- Corner of a generator's canopy: the left edge of the end wall, seen from outside, and the side wall next to it.
- Datum: the outer upright edge, at the skid's top.
- Skid: M8 screws 25 mm inside the faces, at 115, 445 and 775 mm along the side and 150 along the end.
- Next side panel: joint at 876 mm, with a 2 mm bulkhead clamped between; M8 at heights 160, 700, 1,240 and 1,500, 25 mm deep.
- Fixed end panels: joint at 217 mm; M8 at heights 80 and 1,610, 25 mm deep.
- Removable end panel: its rear lip lies 48 mm deep; M6 at 243 mm, heights 206, 856 and 1,506.
- Roof: M6 at height 1,590, at 40, 388 and 736 mm along the side. Its underside is at 1,718 and falls at 45 degrees from 61 mm inside the side.
- Rain outside, hot air inside. 120 a year.

Rain finds joints, so side and end are one sheet with the upright edge as a fold. The part is 2 mm DC01, laser-cut and folded; its blank, about 1.22 m wide, needs no press tool.

Flanges 44 mm deep along the foot and at the side joint take the M8 screws and stiffen the sheet. At the end panel the sheet turns 50 mm inward and then 45 mm sideways, which makes a ledge for the panel's rear lip.

2 mm is too thin for a good M6 thread, so the roof and panel holes are 8.7 mm for pressed-in nuts. The M8 holes are 10 mm, to let the walls be lined up.

The side stops at 1,650 mm. The end face runs on to 1,718 with its corner cut at 45 degrees, to close the space under the roof. Small flanges are folded first and the big corner last, while the sheet still fits the brake. Powder coat follows.

The model, in OpenSCAD:

```openscad
// Far front corner.

$fn = 96;

HALF_L = 2065;
HALF_W = 760;
BASE_H = 530;
ROOF_Z = 2250;
T = 2;  // sheet, and the inside radius of its bends
BEND = 4;  // their outside radius
FLANGE = 44;
DEPTH = 50;
LIP = 22;
END_LIP = 45;
BOLT_IN = 25;
WALL_TOP = 2180;
WALL_H = WALL_TOP - BASE_H;
BULKHEAD_X = -1188;
DISCHARGE_BAY = [-HALF_L, BULKHEAD_X - T / 2];
END_Y = 543;
PLUG_Y = 517;
PLUG_Z = [736, 1386, 2036];
EAVE_Z = 2184;
RIDGE_Y = 700;
SHOULDER_L = 6;
CLINCH_SHANK = 0.9;
ROOF_GAP = SHOULDER_L + CLINCH_SHANK - 2 * T;  // from the side to the roof's skirt: the roof screws' shoulders seat on the pressed-in nuts, and a 4 mm sponge tape in the gap is squeezed 28%
ROOF_Y = HALF_W + ROOF_GAP + T;
ROOF_SCREW_Z = 2120;
ROOF_SCREW_X = [-2025, -1677, -1329];
FOOT_BOLT_X = [-1950, -1620, -1290];
END_BOLT_Y = 610;
WALL_SEAM_Z = [690, 1230, 1770, 2030];
END_SEAM_Z = [610, 2140];
CLINCH_HOLE = 8.7;

wrap = HALF_W - END_Y;
side = DISCHARGE_BAY[1] - DISCHARGE_BAY[0];
top = ROOF_Z - T - BASE_H;
eps = 0.1;

// The arc that rounds the right-angled corner p between a and b.
function bend(a, p, b, r) =
    let (u = (a - p) / norm(a - p), w = (b - p) / norm(b - p), steps = $fn / 4)
    [for (i = [0:steps])
        let (angle = 90 * i / steps)
        p + r * (u + w) - r * (w * cos(angle) + u * sin(angle))];

// The section of a folded sheet that lies to the left of a path with right-angled corners.
module folded(path) {
    last = len(path) - 1;
    left = [for (i = [0:last - 1])
        let (d = path[i + 1] - path[i]) [-d[1], d[0]] / norm(d)];
    back = [for (i = [0:last])
        i == 0 ? path[i] + T * left[0]
        : i == last ? path[i] + T * left[last - 1]
        : path[i] + T * (left[i - 1] + left[i])];
    polygon([
        path[0],
        for (i = [1:last - 1])
            each bend(path[i - 1], path[i], path[i + 1],
                      cross(left[i - 1], left[i]) > 0 ? BEND : T),
        path[last],
        back[last],
        for (i = [last - 1:-1:1])
            each bend(back[i + 1], back[i], back[i - 1],
                      cross(left[i - 1], left[i]) > 0 ? T : BEND),
        back[0]
    ]);
}

// Extrudes a sketch of y, z along x.
module prism_x(start, end) {
    translate([start, 0, 0]) rotate([90, 0, 90]) linear_extrude(end - start) children();
}

// Extrudes a sketch of x, z along y.
module prism_y(start, end) {
    translate([0, end, 0]) rotate([90, 0, 0]) linear_extrude(end - start) children();
}

// Clears the side and the corner's bend above the wall, and slopes the end under the roof.
module roof_cut() {
    inset = T;
    slip = inset * tan(22.5);
    eave_y = HALF_W - (ROOF_Y - inset);
    eave_z = EAVE_Z - slip - BASE_H;
    ridge_y = HALF_W - (RIDGE_Y - slip);
    ridge_z = ROOF_Z - inset - BASE_H;

    translate([0, 0, WALL_H]) linear_extrude(top - WALL_H + eps)
        polygon([[-side - LIP, -eps], [eps, -eps], [eps, BEND + T],
                 [-DEPTH, BEND + T], [-DEPTH, DEPTH], [-side - LIP, DEPTH]]);
    prism_x(-BEND, eps)
        polygon([[eave_y + 1, eave_z], [ridge_y + 1, ridge_z],
                 [ridge_y + 1, ridge_z + eps], [eave_y, ridge_z + eps]]);
}

// A corner of the canopy: its side runs toward -x, its end toward +y.
module corner_sheet() {
    difference() {
        translate([0, 0, BEND]) linear_extrude(top - BEND)
            folded([[-side, FLANGE], [-side, 0], [0, 0], [0, wrap],
                    [T - DEPTH, wrap], [T - DEPTH, wrap + END_LIP]]);
        roof_cut();
    }
    prism_x(-side + BEND, -BEND) folded([[0, 2 * BEND], [0, 0], [FLANGE, 0]]);
    prism_y(FLANGE + 1, wrap - BEND) folded([[-FLANGE, 0], [0, 0], [0, 2 * BEND]]);
}

module end_holes() {
    translate([-BOLT_IN, HALF_W - END_BOLT_Y, -eps]) cylinder(d = 10, h = T + 2 * eps);
    for (z = END_SEAM_Z)
        prism_y(wrap - T - eps, wrap + eps)
            translate([-BOLT_IN, z - BASE_H]) circle(d = 10);
    for (z = PLUG_Z)
        prism_x(-DEPTH - eps, T - DEPTH + eps)
            translate([HALF_W - PLUG_Y, z - BASE_H]) circle(d = CLINCH_HOLE);
}

// Holes for the foot bolts, seam bolts and roof screws of the side.
module wall_holes() {
    for (x = FOOT_BOLT_X)
        translate([-HALF_L - x, BOLT_IN, -eps]) cylinder(d = 10, h = T + 2 * eps);
    for (x = ROOF_SCREW_X)
        prism_y(-eps, T + eps)
            translate([-HALF_L - x, ROOF_SCREW_Z - BASE_H]) circle(d = CLINCH_HOLE);
    seam_x = -HALF_L - BULKHEAD_X;
    for (z = WALL_SEAM_Z)
        prism_x(seam_x - BEND, seam_x + BEND)
            translate([BOLT_IN, z - BASE_H]) circle(d = 10);
}

difference() {
    corner_sheet();
    end_holes();
    wall_holes();
}
```
